- Purpose: the block under a carved smith's anvil, on the stage of a table automaton, seen from all round.
- The anvil's underside is 91 mm above the stage and measures 37 x 28 mm. Two 4 x 16 dowels join it, 9 mm either side of the middle along its length.
- The stage is a 9 mm board. Two 3 x 25 wood screws come up through it, 9 mm either side of the middle on the same line, and reach 16 mm into the block.
- A small hammer taps the anvil four times a turn. The hardest load is a 5 N brush from a duster at the anvil's height.
- Painted, heated room, 12 a year.

Loads hardly matter: 5 N at the top puts well under 1 MPa on any likely section. Appearance and safe places for screws and dowels decide the shape.

It is pine, carved on the router from two sides, front and flank. A waisted outline in both views gives a hewn look from all round with only two set-ups. The foot is 38 × 29 mm, the waist 22 × 17 and the top 37 × 28, flush with the anvil.

The fasteners set where the waist may begin. The foot keeps its full width for 28 mm, so the 2 mm pilot holes, 18 deep, stay in thick wood. The head keeps its full width for the upper 9 mm, just enough for dowel holes 8.5 mm deep.

The upright edges are rounded to 1.5 mm, so that paint holds on them. The holes are drilled afterward in a jig.

The part in CadQuery (millimetres):

```python
"""Anvil stand."""

import cadquery as cq

GLUE = 0.1  # glue line between carved faces, and round a dowel
FIGURE_PILOT = 2
DOWEL = (4, 16)
STAND_H, STAND_FOOT, STAND_WAIST, STAND_TOP = 91, (38, 29, 28), (22, 17, 56), (37, 28, 82)  # width, depth, height


def profile(plane, k):
    foot, waist, top = ((size[k] / 2, size[2]) for size in (STAND_FOOT, STAND_WAIST, STAND_TOP))
    return (
        cq.Workplane(plane)
        .moveTo(0, 0)
        .lineTo(foot[0], 0)
        .lineTo(*foot)
        .spline(
            [(waist[0] + 1.5, foot[1] + 13), waist, (waist[0] + 2, top[1] - 13), top],
            tangents=[(0, 1), (0, 1)],
            includeCurrent=True,
        )
        .lineTo(top[0], STAND_H)
        .lineTo(0, STAND_H)
        .mirrorY()
        .extrude(STAND_FOOT[0], both=True)
    )


stand = profile("XZ", 0).intersect(profile("YZ", 1))
stand = stand.edges().filter(lambda e: e.BoundingBox().zlen > 1).fillet(1.5)

pilots = cq.Workplane("XY").pushPoints([(-9, 0), (9, 0)]).circle(FIGURE_PILOT / 2).extrude(18)
dowel_holes = (
    cq.Workplane("XY", origin=(0, 0, STAND_H + 0.5))
    .pushPoints([(-9, 0), (9, 0)])
    .circle((DOWEL[0] + GLUE) / 2)
    .extrude(-(DOWEL[1] / 2 + 1))
)

result = stand.cut(pilots).cut(dowel_holes)
```
